- Counterweight hung on the tail of a lifting boom, behind its pivot (datum; u to the rear along the boom, v square to it and up).
- It hangs on two 25 mm pins at u 160 and 315, v 80, flat against its neighbours.
- Mass 11 to 15 kg, so that one person can hang it; centre of mass 230 to 250 mm behind the pivot.
- The boom's end plate reaches u 98, and the boom's top is at v 207.
- Two of these plates hang on each side, 5 to 55 mm from the boom's middle. The boom's cheeks stand 50 to 65 mm from the middle, and their rear edges run from u 98, v 33 down to u 186, v -65.
- The boom swings from 18 degrees down to 45 up, and the tail then drops. The steering arm below has its top 278 mm under the pivot, and on it, 135 mm behind the pivot, a screw head 9 mm high; keep 20 mm clear of both.
- The mast's rear face is 78 mm behind the pivot at its height, and slopes forward by 16 degrees going down.
- Behind the tail stands the steering's tiller. Raised, its head comes to 435 mm from the pivot. Friction of 30 Nm holds it, about a hinge some 300 mm lower, and it folds to the rear.
- Outdoors; 480 a year.

Steel plate gives the most mass for little work, and at this number a casting pattern brings nothing. I laser-cut it from 25 mm S235, with no machining but the countersinks of its pin holes, and powder-coat it.

The outline fills the space the swing leaves. It starts at u 104, 6 mm behind the boom's end plate, and ends at 378. There its upper corner swings 426 mm from the pivot, 9 mm short of the raised tiller. That is too little for a finger, but the tiller folds away at about 100 N. The rear lower corner is cut off at about 47 degrees. With the boom at 45 that edge lies almost level over the steering, about 25 mm clear; a square corner would strike it. The front lower corner is cut off too, 6 mm clear of the boom's cheeks, and so it also swings past the mast.

The pin holes are 26 mm, so a coated plate slides on without a fight. But the pins are welded into the tail plate between the weights, and the 0.5 mm that a plain hole leaves round them has no room for a bead: a 4 mm fillet would hold the first weight on each side up to 4 mm off. So I countersink the holes 6 mm deep at 45 degrees, to 38 mm at the face. With the plate hanging on its pins, that edge is 18.5 mm above a pin's middle and the bead ends at 16.5, so the plate lies flat with 2 mm to spare. I ask the tail plate's designer to keep these welds to 4 mm; they then need no grinding. The left and right weights turn opposite faces to the tail plate, so the holes are countersunk on both. A slot of 120 x 38 mm above them takes a gloved hand. What is left weighs about 11.8 kg, with its centre some 241 mm behind the pivot.

CAD program (build123d, mm):

```python
"""Inner weight."""

from build123d import *

BOOM_V = 157
OUTER = (100, 5)
BOOM_TOP = BOOM_V + OUTER[0] / 2
WEIGHT_PINS = [(160, 80), (315, 80)]
WEIGHT_PIN_D = 25
WEIGHT_HAND = (245, 165)
WEIGHT_TS = (25, 25, 20)
PIN_SINK = 6  # countersink of the pin holes, clear of the 4 mm weld round each pin


def outline(*points):
    """A closed sketch through the points; a third number rounds that corner."""
    area = sum(a[0] * b[1] - a[1] * b[0] for a, b in zip(points, points[1:] + points[:1]))
    with BuildSketch() as sketch:
        Polygon(*[p[:2] for p in (points if area > 0 else points[::-1])], align=None)
        for x, y, radius in (p for p in points if len(p) > 2):
            fillet(sketch.vertices().sort_by_distance((x, y, 0))[0], radius)
    return sketch.sketch


def holes(diameter, *centres):
    """Round holes in the sketch at hand."""
    with Locations(*centres):
        Circle(diameter / 2, mode=Mode.SUBTRACT)


def weight_holes(diameter):
    holes(diameter, *WEIGHT_PINS)
    with Locations(WEIGHT_HAND):
        SlotOverall(120, 38, mode=Mode.SUBTRACT)


thickness = WEIGHT_TS[0]

with BuildPart() as part:
    with BuildSketch():
        add(outline((104, BOOM_TOP, 10), (378, BOOM_TOP, 15), (378, 30, 25), (290, -65, 25), (194, -65, 10), (104, 35, 10)))
        weight_holes(WEIGHT_PIN_D + 1)
    extrude(amount=thickness)
    # on both faces, so that the plate fits either side of the tail plate
    chamfer(part.edges().filter_by(GeomType.CIRCLE).filter_by(lambda e: abs(e.radius - (WEIGHT_PIN_D + 1) / 2) < 0.01), PIN_SINK)

result = part.part
```
